A drill head is moved up and down its iron column by a hand-turned pinion with 14 teeth of module 1, shifted outward by 0.3 mm, and this part is what the pinion climbs. It lies in a groove 18.1 mm wide in the column's front, open at the top and 429 mm long; the pinion's axis runs 16.3 mm from the groove's floor and, with the depth stop at its lowest, between 127 and 357 mm above the groove's lower end. The head passes over with a channel that leaves 10.5 mm above the groove's floor, the force along the column reaches 1,300 N, grease and some swarf are to be expected, and 3,000 a year are needed.

The pinion's pitch circle and shift put the pitch line 9 mm above the groove's floor, so a module 1 rack is 10 mm thick to its tips. That leaves 0.5 mm under the passing head. I saw C45 bar, mill it 18 mm wide and cut 106 teeth with a rack milling cutter, 333 mm in all. Screwed on with its lower end 86 mm above the groove's, it reaches from 86 to 419 mm, which covers the pinion's whole run with spare teeth at both ends. Resting on the groove's end, it would stop 24 mm below the pinion's highest place.

Four M6 screws hold it from the front. Their heads must stay below the tooth roots, which lie 7.75 mm above the floor. Low heads, 4 mm high on a 3.5 mm seat, end at 7.5 mm; ordinary 6 mm heads on the same seat would foul the pinion.

The 10.5 mm counterbores leave only 7.5 mm of tooth width beside them. There 1,300 N would give about 1,300/(7.5 × 1 × 0.48) = 360 MPa at the root if one tooth took it all at its tip. That is about the yield of C45, but near the tip a second tooth shares the load.

The model, in CadQuery:

```python
"""Rack. Module 1; the tooth tips lie on y = 0, and the first gap half a pitch from the end.

z = 0 is the rack's lower end, 86 mm above the groove's; its back, y = 10, lies on the groove's floor.
"""

from math import pi, radians, tan
import cadquery as cq

CLEAR = {3: 3.4, 4: 4.5, 5: 5.5, 6: 6.6, 8: 9, 10: 11}
EDGE = 0.5
RACK_W = 18
RACK_T = 10
RACK_L = 333
RACK_TEETH, RACK_BACKLASH = round(RACK_L / pi), 0.02
RACK_HOLES, RACK_SINK, RACK_SINK_D = [tooth * pi for tooth in (7, 38, 70, 98)], 6.5, 10.5


def both_sides(points):
    """The right half of an outline, and its mirror image."""
    return [*points, *((-u, v) for u, v in reversed(points))]


slope, gap = tan(radians(20)), pi / 4 + RACK_BACKLASH / 2
teeth = [(y, (k + 0.5) * pi + side * (gap + (1 - y) * slope)) for k in range(RACK_TEETH) for side, y in ((-1, 0), (-1, 2.25), (1, 2.25), (1, 0))]
holes = [(0, z) for z in RACK_HOLES]

section = (
    cq.Workplane("XY")
    .polyline(both_sides([(RACK_W / 2 - EDGE, 0), (RACK_W / 2, EDGE), (RACK_W / 2, RACK_T)]))
    .close()
    .extrude(RACK_L)
)
rack = (
    cq.Workplane("YZ")
    .polyline([(RACK_T, 0), (0, 0), *teeth, (0, RACK_L), (RACK_T, RACK_L)])
    .close()
    .extrude(RACK_W / 2, both=True)
    .intersect(section)
    .copyWorkplane(cq.Workplane("XZ"))
    .pushPoints(holes)
    .cboreHole(CLEAR[6], RACK_SINK_D, RACK_SINK)
)

result = rack
```
